The upper skin of a drone's wing is thin plastic, 1.2 mm, and bulges between the ribs behind the main spar. A stiffener is wanted under it.

- Datum: outer face of the root rib, y outboard.
- An intermediate rib stands at y = 126.5 to 130.5 mm; it will be notched to suit. The next rib's inner face is at y = 255.5.
- The stiffener's line runs aft by 5° as it goes outboard, where the skin is nearly straight lengthwise.
- Load: suction up to 1.4 kPa, on a strip of skin 120 mm wide.
- It must not push on the end ribs when the skin shrinks in the cold. Range -15 to 40 °C.
- One in each wing: 300 a year.

The suction comes to 0.0014 x 120 = 0.17 N per mm. Over the 126 mm between ribs the moment is 0.17 x 126² / 8 = 337 N mm. A 6 mm square bar has a section modulus of 36 mm³ and sees 9.4 MPa, low for spruce.

Spruce is stiff for its weight and bonds well to the skin. A printed or moulded section would be heavier for the same stiffness.

The skin is nearly straight along this line, so the bar can be plain: sawn square and cut to 253 mm. That leaves about 2 mm free at each end, so it cannot press on the end ribs. It has no handed features and fits either wing.

The part in OpenSCAD (millimetres):

```openscad
// Rear stringer. x runs outboard along the bar from its inner end, 2 mm off the root rib's outer face; its top, under the skin, is z = 0.

$fn = 96;

STRINGER = 6;
length = 253;

translate([0, -STRINGER / 2, -STRINGER])
    cube([length, STRINGER, STRINGER]);
```
